Design the right outer skin of a laboratory refrigerator. Foam bonds it to the liner and supports most of it.

Take x from the cabinet's centre, y from its front face, z from the floor. The outside face is at x 298.5, from y 0 to 580 and z 20 to 1,864.

- Front: the door's magnetic gasket seals between x 268 and 288. Cross rails meet this skin at x 277, below z 84 and above z 1,789. A fascia replaces the front face above z 1,815. An M5 hinge screw passes at x 284, z 43.
- Rear: the back sheet's outside is at y 579.4 and its edge at x 295.5. At x 284, M5 screws pass at z 35 and 47, and M4 screws at z 570, 1,290, 1,834 (into the earthed roof) and 1,853. The top cover's upper face is at z 1,864; it bends down behind this skin, in 0.6 mm sheet with an inside radius of 1.2 mm.

It must be earthed, wipeable and at most 6 kg. Yearly need: 3,000.

Magnets must hold on the front, so the skin is steel: DC01, laser cut, bent and powder coated. As foam supports most of it, 0.6 mm is enough. That weighs 1.17 m² x 0.6 mm x 7,850 kg/m³ = 5.5 kg; a self-supporting 1.5 mm sheet would weigh 13.8 kg.

The front flange reaches in to x 264, so the gasket's full width lies on it. Below z 143 and above z 1,725 it steps back to x 277, where the rails butt. Between rail and step only 11 of the gasket's 20 mm lie on steel; sealing there is to be tested. Above z 1,815 it is cut away for the fascia.

The rear flange reaches in to x 273 and laps the back sheet by 22.5 mm.

Holes are 5.5 mm for the M5 screws and 4.5 mm for the M4. A toothed washer under the screw at z 1,834 bites through the paint and earths the panel.

The model, in CadQuery:

```python
"""Right panel."""

import cadquery as cq

WIDTH, DEPTH, BASE_Z, ROOF_Z, TOP_Z = 597, 580, 20, 1815, 1864
SKIN = 0.6
CORNER_R = 2.4
HALF = WIDTH / 2
REAR = DEPTH - SKIN
FLANGE_X, RAIL_X, REAR_FLANGE_X = 264, 277, 273
FLANGE_Z = (143, 1725)  # the wide part of the front flanges
BASE_X = 262
HINGE_SCREWS = ((-22, 43), (22, 43), (0, 33))  # x from BASE_X, z
EDGE_X, EDGE_Z = BASE_X + HINGE_SCREWS[1][0], HINGE_SCREWS[1][1]
RAIL_SCREW_Z, BOND_Z, COVER_SCREW_Z = (35, 47), 1834, 1853  # screws in the rear flanges
COND_TOP = 1380
COND_PITCH = 90
COND_RUNS = 11
COND_LOW = COND_TOP - COND_PITCH * (COND_RUNS - 1)
STRAP_Z = (COND_LOW + COND_PITCH, COND_TOP - COND_PITCH)


def span(xs, ys, zs):
    """The box between two x, two y and two z."""
    size = [abs(b - a) for a, b in (xs, ys, zs)]
    return cq.Workplane("XY").box(*size, centered=False).translate((min(xs), min(ys), min(zs)))


def bores(d, places, y=0):
    """Holes through the skin, from y to the rear, at places (x, z)."""
    return cq.Workplane("XZ", origin=(0, y, 0)).pushPoints(places).circle(d / 2).extrude(-SKIN)


outer_r = CORNER_R + SKIN
panel = (
    cq.Workplane("XY", origin=(0, 0, BASE_Z))
    .moveTo(FLANGE_X, 0)
    .lineTo(HALF - outer_r, 0)
    .tangentArcPoint((outer_r, outer_r))
    .lineTo(HALF, DEPTH - outer_r)
    .tangentArcPoint((-outer_r, outer_r))
    .lineTo(REAR_FLANGE_X, DEPTH)
    .lineTo(REAR_FLANGE_X, REAR)
    .lineTo(HALF - outer_r, REAR)
    .tangentArcPoint((CORNER_R, -CORNER_R))
    .lineTo(HALF - SKIN, outer_r)
    .tangentArcPoint((-CORNER_R, -CORNER_R))
    .lineTo(FLANGE_X, SKIN)
    .close()
    .extrude(TOP_Z - BASE_Z)
)

for zs in ((0, FLANGE_Z[0]), (FLANGE_Z[1], TOP_Z)):
    panel = panel.cut(span((0, RAIL_X), (0, SKIN), zs))  # the rails butt here
panel = panel.cut(span((-HALF, HALF), (0, 4), (ROOF_Z, TOP_Z)))  # room for the fascia
panel = panel.cut(span((-HALF, HALF), (DEPTH - 4, DEPTH), (TOP_Z - 2, TOP_Z)))  # and for the top cover's bend

panel = panel.cut(bores(5.5, [(EDGE_X, EDGE_Z)]))
panel = panel.cut(bores(5.5, [(EDGE_X, z) for z in RAIL_SCREW_Z], REAR))
panel = panel.cut(bores(4.5, [(EDGE_X, z) for z in (*STRAP_Z, BOND_Z, COVER_SCREW_Z)], REAR))

result = panel
```
